We need the housing of a robot hand's bench stand, 300 a year, for indoor use. It carries the post and covers the controller. Datum: top face at the post's centre, x sideways, y forward.

- Post: 7.8 mm pilot and M3 screws at (0, ±7). It brings 5.5 N m about x.
- Floor plate: 27 mm below the top face. Four 25 mm pillars with M3 threads stand on it at x ±38, y -56 and 72.
- Board: hung by M3 screws at x -49 and -15, y -42 and 58. Its edge is at x -57. Its plugs need 14 x 8 mm at y 38 and 15 x 8 mm at y -28, both 16.5 mm down.
- Cable stay: M3 at (24, -22) and (46, -22).
- Grommets for 16 mm holes at (29, 1) and (6, -24).
- Stop switch: 19.2 x 13 mm cut-out, on the +x side.

Bench bolts at x ±75 stay accessible. The housing must weigh at least 0.4 kg, to steady the robot.

The weight target settles the material. About 28,500 mm² of 2 mm steel weighs 0.45 kg; the same shell in aluminium would weigh 0.15 kg.

It is one laser-cut blank, 120 x 150 mm once folded, with four walls bent down. The walls stop short of each other at the corners, so nothing needs welding. They end 0.5 mm above the floor plate, so the pillars set the height and the walls never lift the shell off them. With 2 mm sheet, the 25 mm pillars fill the 27 mm exactly.

All openings are cut in the flat. The two plug ports are in the wall beside the board. The switch opening is in the opposite wall at y 56, clear of the board, and is 19.4 x 13.2 mm to leave room for the powder coat. Screw holes are 3.4 mm for M3. The post's bore and the plug ports have room for the coat too: the bore is 8.2 mm and the ports are 14.2 x 8.2 and 15.2 x 8.2 mm. At 0.1 mm a side, the coat would narrow an 8 mm bore to the pilot's own 7.8 mm, and would leave ports cut to the plugs' 14 x 8 and 15 x 8 mm 0.2 mm too small both ways.

The part in CadQuery (millimetres):

```python
"""Base shell. The origin is on the bench below the post's centre, so the top face lies at z = 34."""

import cadquery as cq

T, BEND_R = 2, 2
M3_CLEAR = 3.4
HUB_BORE = 8.2  # 8 for the post's 7.8 pilot, plus the coat
HUB_PCD = 14
BASE_W, BASE_L, BASE_Y = 120, 150, 8
FLOOR_T = 3
FOOT_H = 4
PILLAR_H, PILLAR_SPAN = 25, (76, 128)
FLOOR_GAP = 0.5
BASE_TOP = FOOT_H + FLOOR_T + PILLAR_H + T
BOARD_AT = (-32, 8)
BOARD_HOLES = (34, 100)
INLET_Y, LINK_Y, PORT_Z = 30, -36, 17.5
INLET_PORT, LINK_PORT = (14.2, 8.2), (15.2, 8.2)  # 14 x 8 and 15 x 8 for the plugs, plus the coat
SWITCH_Y, SWITCH_Z, SWITCH_CUT = 56, 18, (19.4, 13.2)  # 19.2 x 13 cut-out of a 21 x 15 rocker switch, plus the coat
STAY_X = 29
STAY_SCREWS = [(24, -22), (46, -22)]
GROMMET_HOLE = 16
GROMMETS = [(STAY_X, 1), (6, -24)]  # both beside the board, so that nothing falls on it


def hub_holes(x=0, y=0):
    return [(x + i * HUB_PCD / 2, y + j * HUB_PCD / 2) for i, j in ((-1, 0), (1, 0), (0, -1), (0, 1))]


def corners(width, length, at=(0, 0)):
    return [(at[0] + i * width / 2, at[1] + j * length / 2) for i in (-1, 1) for j in (-1, 1)]


PILLARS = corners(*PILLAR_SPAN, (0, BASE_Y))
BOARD_SCREWS = corners(*BOARD_HOLES, BOARD_AT)

bend, hem_z = T + BEND_R, FOOT_H + FLOOR_T + FLOOR_GAP


def bent_section(plane, span):
    """Section of the bent sheet, open at the bottom: r inside and r + t outside each bend."""
    half = span / 2
    return (
        cq.Workplane(plane, origin=(0, BASE_Y, 0))
        .moveTo(-half, hem_z)
        .lineTo(-half, BASE_TOP - bend)
        .tangentArcPoint((bend, bend))
        .lineTo(half - bend, BASE_TOP)
        .tangentArcPoint((bend, -bend))
        .lineTo(half, hem_z)
        .lineTo(half - T, hem_z)
        .lineTo(half - T, BASE_TOP - bend)
        .tangentArcPoint((-BEND_R, BEND_R))
        .lineTo(-half + bend, BASE_TOP - T)
        .tangentArcPoint((-BEND_R, -BEND_R))
        .lineTo(-half + T, hem_z)
        .close()
    )


shell = bent_section("XZ", BASE_W).extrude(BASE_L / 2 - bend - T / 2, both=True)
shell = shell.union(bent_section("YZ", BASE_L).extrude(BASE_W / 2 - bend - T / 2, both=True))

top_holes = (
    cq.Workplane("XY", origin=(0, 0, BASE_TOP))
    .circle(HUB_BORE / 2)
    .pushPoints([*hub_holes()[2:], *PILLARS, *BOARD_SCREWS, *STAY_SCREWS])
    .circle(M3_CLEAR / 2)
    .pushPoints(GROMMETS)
    .circle(GROMMET_HOLE / 2)
    .extrude(-T)
)
shell = shell.cut(top_holes)

for y, port in ((INLET_Y, INLET_PORT), (LINK_Y, LINK_PORT)):
    shell = shell.cut(
        cq.Workplane("YZ", origin=(-BASE_W / 2, BOARD_AT[1] + y, PORT_Z))
        .rect(*port)
        .extrude(T)
        .edges("|X")
        .fillet(1)
    )

# the stop switch is reached from the side, clear of the hand's swing
shell = shell.cut(
    cq.Workplane("YZ", origin=(BASE_W / 2, SWITCH_Y, SWITCH_Z))
    .rect(*SWITCH_CUT)
    .extrude(-T)
)

result = shell
```
